This panel closes the left side of a benchtop machine's base, which holds mains equipment. For service it must come off sideways, with everything else in place. 200 a year.

Datum: outer face of the base (x inward), front edge of the base's top (y rearward), deck top (z up).
- The deck's edge has a step 1.5 deep that reaches in to x 25.3, with M3 threads at x 17, y 24, 362, 600 and 835.
- Floor tray: M3 threads in its rim at z −153, y 60, 310, 570 and 810.
- A column stands on the deck at x 0 to 25, y 373 to 503.
- An M8 hose fitting is screwed into the deck at x 17, y 97.
- Two 6.6 mm deck holes at x 17, y 117 and 145 stay open.
- M4 earth stud: y 700, z −100.
- Neighbouring panels limit it to y 14 to 863.5; its lower edge is at z −167.

Coming off sideways rules out closed holes round anything that stands on the deck. The panel is one sheet of 1.5 mm DC01 steel with a single bend: a 167 mm high wall and a 25 mm flange that lies flush in the deck's step.

Round the column the flange and the top 3.5 mm of the wall are cut away from y 372 to 504, leaving 1 mm at each end. At the hose fitting a 9 mm wide slot runs out through the flange's inner edge, so the panel slides clear once the fitting is slackened.

Eight 3.4 mm holes take the screws, four on top and four low down. The ends stop 0.3 mm short of the neighbouring panels. The 4 mm hole for the earth stud and the inner face round it, 12 mm across, are masked when the panel is powder-coated: the earth lead's ring terminal, 8 mm across, is clamped against that face, and paint there would break the earth path.

CAD program (CadQuery, mm):

```python
"""Left panel."""

import cadquery as cq

CLEAR = {3: 3.4, 4: 4.5, 5: 5.5, 6: 6.6, 8: 9}
STUD = 4
SHEET = 1.5
WIDTH, DEPTH, DECK_Z = 700, 865, 190
HALF = WIDTH / 2
SKIRT_Z = 23
SIDE_STRIP, END_STRIP, SEAM = 25, 14, 0.3
STRIP_X = 333
STRIP_SCREWS = [(-STRIP_X, y) for y in (24, 362, 600, 835)]
LOW_Z = 37
SIDE_SCREWS = [(y, LOW_Z) for y in (60, 310, 570, 810)]
DECK_FITTINGS = [(-STRIP_X, 97)]
SPARE_HOLES = [(-STRIP_X, 117), (-STRIP_X, 145)]
LEFT_STUD = (700, 90)
COLUMN_T = 25
COLUMN_Y = (373, 503)
INNER_HALF = HALF - COLUMN_T

DECK = cq.Workplane("XY", origin=(0, 0, DECK_Z))
OUTSIDE = cq.Workplane("YZ", origin=(-HALF, 0, 0))


def make_left_panel():
    bend = 2 * SHEET  # outer radius
    front, rear = END_STRIP + SEAM, DEPTH - SHEET - SEAM
    panel = (
        cq.Workplane("XZ", origin=(0, front, 0))
        .moveTo(-HALF + SIDE_STRIP, DECK_Z)
        .lineTo(-HALF + bend, DECK_Z)
        .tangentArcPoint((-HALF, DECK_Z - bend), relative=False)
        .lineTo(-HALF, SKIRT_Z)
        .lineTo(-HALF + SHEET, SKIRT_Z)
        .lineTo(-HALF + SHEET, DECK_Z - bend)
        .tangentArcPoint((-HALF + bend, DECK_Z - SHEET), relative=False)
        .lineTo(-HALF + SIDE_STRIP, DECK_Z - SHEET)
        .close()
        .extrude(-(rear - front))
    )
    panel = (
        panel.copyWorkplane(DECK)
        .pushPoints(STRIP_SCREWS).circle(CLEAR[3] / 2).cutBlind(-SHEET)
        .copyWorkplane(DECK)
        .pushPoints(SPARE_HOLES).circle(6.6 / 2).cutBlind(-SHEET)
    )
    # notched round the column and the hose fitting, so that it comes off by itself and opens the base
    notch_z = 2 * SHEET + 0.5
    notch = cq.Workplane("XY").box(
        HALF - INNER_HALF + 5, COLUMN_Y[1] - COLUMN_Y[0] + 2, notch_z, centered=False
    ).translate((-HALF, COLUMN_Y[0] - 1, DECK_Z - notch_z))
    panel = (
        panel.cut(notch)
        .copyWorkplane(DECK)
        .pushPoints([(x + 8, y) for x, y in DECK_FITTINGS])
        .slot2D(CLEAR[8] + 16, CLEAR[8]).cutBlind(-SHEET)
        .copyWorkplane(OUTSIDE)
        .pushPoints([LEFT_STUD]).circle(STUD / 2).cutBlind(SHEET)
        .copyWorkplane(OUTSIDE)
        .pushPoints(SIDE_SCREWS).circle(CLEAR[3] / 2).cutBlind(SHEET)
    )
    return panel.translate((HALF, 0, -DECK_Z))


result = make_left_panel()
```
